Each track of a small tracked robot is driven by a shaft that comes out through the hull's side. This part carries that shaft and keeps water out.

Measured outwards from the plate's outer face, on the shaft's axis:
- Plate: 37 mm hole; two 5 mm dowels, opposite each other, and four M5 threads at 45° to them, all on a 32 mm radius.
- Two ball bearings, 20 × 42 × 12, side by side from 0 to 24 mm.
- A shaft seal, 25 × 40 × 7, on a sleeve that starts at 24 mm.
- A turning hub from 34 mm; around the part, the sprocket leaves a radius of 42 mm.

Loads at peak torque: a chain pulls 1.75 kN forwards, 24.7 mm inside the face. The track pulls 0.46 kN the same way, 44 mm outside it.

Mud and rain outside. 200 a year.

All seats share one axis, so this is a turned piece, in 6061-T6; the flange holes follow in a jig.

Both bearings go in from the hull side, into one 42 mm bore, up to a 36 mm lip at 24 mm. The plate's 37 mm hole is smaller than the bearings, so the plate itself closes the bore and no circlip is needed. The seal has its own 40 mm seat beyond the lip and goes in from outside. The flange is bedded on the plate in sealant, and threadlocker closes the four tapped holes, so that no water creeps in under it.

The inner bearing carries most: (1.75 × 42.7 − 0.46 × 26) / 12 = 5.2 kN. On 42 × 12 mm of bore that is 10 MPa, which aluminium bears easily. The wall there is 5 mm.

The flange is 76 mm across and 6 mm thick. Its two dowel holes take the 2.2 kN of side pull, about 56 MPa in the dowels, so the four M5 screws needn't take shear. At 33 mm long, the housing ends 1 mm short of the hub.

The model, in CadQuery:

```python
"""Bearing housing."""

import cadquery as cq

SLIP = 0.03
HOUSING_SCREW_R, HOUSING_FLANGE = 32, 6
CLEAR = {3: 3.4, 4: 4.5, 5: 5.5, 6: 6.6, 8: 9}


def make_bearing_housing():
    # two 6004 bearings and a 25 x 40 x 7 seal
    profile = [
        (21, 0.5), (21.5, 0),
        (37.5, 0), (38, 0.5),
        (38, HOUSING_FLANGE - 0.5), (37.5, HOUSING_FLANGE),
        (26, HOUSING_FLANGE),
        (26, 32), (25, 33),
        (20.5, 33), (20, 32.5),
        (20, 26), (18, 26), (18, 24), (21, 24),
    ]
    return (
        cq.Workplane("XZ")
        .polyline(profile)
        .close()
        .revolve(360, (0, 0), (0, 1))
        .copyWorkplane(cq.Workplane("XY", origin=(0, 0, HOUSING_FLANGE)))
        .polarArray(HOUSING_SCREW_R, 45, 360, 4)
        .hole(CLEAR[5], HOUSING_FLANGE)
        .polarArray(HOUSING_SCREW_R, 0, 360, 2)
        .hole(5 + SLIP, HOUSING_FLANGE)
    )


result = make_bearing_housing()
```
